A bioreactor's steel lid is held down at four M6 studs of 316L stainless steel, and users must undo it with gloved, often wet fingers and no tools. Each stud comes up through a 6.6 mm hole and stands 8 mm above the lid's top face, 110 mm from the centre of a lid 236 mm across; nothing limits the height above it. At 0.5 bar inside, each stud carries 325 N, the lid seal adds its own push, and fingers can be expected to give about 0.7 N m; the parts go through steam at 121 °C, and 600 are needed a year.

The grip has to be wide and well above the lid, while the foot only has to cover the hole. So the nut is a mushroom: a neck of 11 mm diameter and 11 mm height, then a head of 17 mm diameter and 5 mm height. Fingers close on the head without scraping the lid.

It is turned from 304 bar, tapped M6 right through and knurled on the head. The open thread lets steam in, but while the nut is on, the 8 mm of bore above the stud is a cup that holds water; it empties when the nut is taken off and tipped. All 8 mm of the stud engages, more than one thread diameter.

At 0.7 N m and with the threads and the nut's foot greased the pull is about 700 / (0.2 × 6) = 580 N, which covers the 325 N and leaves 255 N for the seal. Dry, stainless on stainless has a factor nearer 0.3: the pull drops to 700 / (0.3 × 6) = 390 N, which leaves only 65 N, and the threads can seize. So the studs and the feet of the nuts need a film of steam-proof anti-seize grease, renewed when washing has taken it off; the foot's rubbing on the lid takes about half of the torque, so greased threads alone are not enough. The force at the rim is 700 / 8.5 = 82 N. The edges of the head are chamfered by 0.6 mm.

The part in OpenSCAD (millimetres):

```openscad
// Hand nut.

$fn = 96;

STUD_D = 6;
NUT_D = 17;
NUT_H = 16;
NUT_HEAD = 5;
NUT_NECK = 11;
NECK_CHAMFER = 0.4;
HEAD_CHAMFER = 0.6;

module nut() {
    rotate_extrude()
        polygon([
            [STUD_D / 2, 0],
            [NUT_NECK / 2 - NECK_CHAMFER, 0],
            [NUT_NECK / 2, NECK_CHAMFER],
            [NUT_NECK / 2, NUT_H - NUT_HEAD],
            [NUT_D / 2 - HEAD_CHAMFER, NUT_H - NUT_HEAD],
            [NUT_D / 2, NUT_H - NUT_HEAD + HEAD_CHAMFER],
            [NUT_D / 2, NUT_H - HEAD_CHAMFER],
            [NUT_D / 2 - HEAD_CHAMFER, NUT_H],
            [STUD_D / 2, NUT_H]
        ]);
}

nut();
```
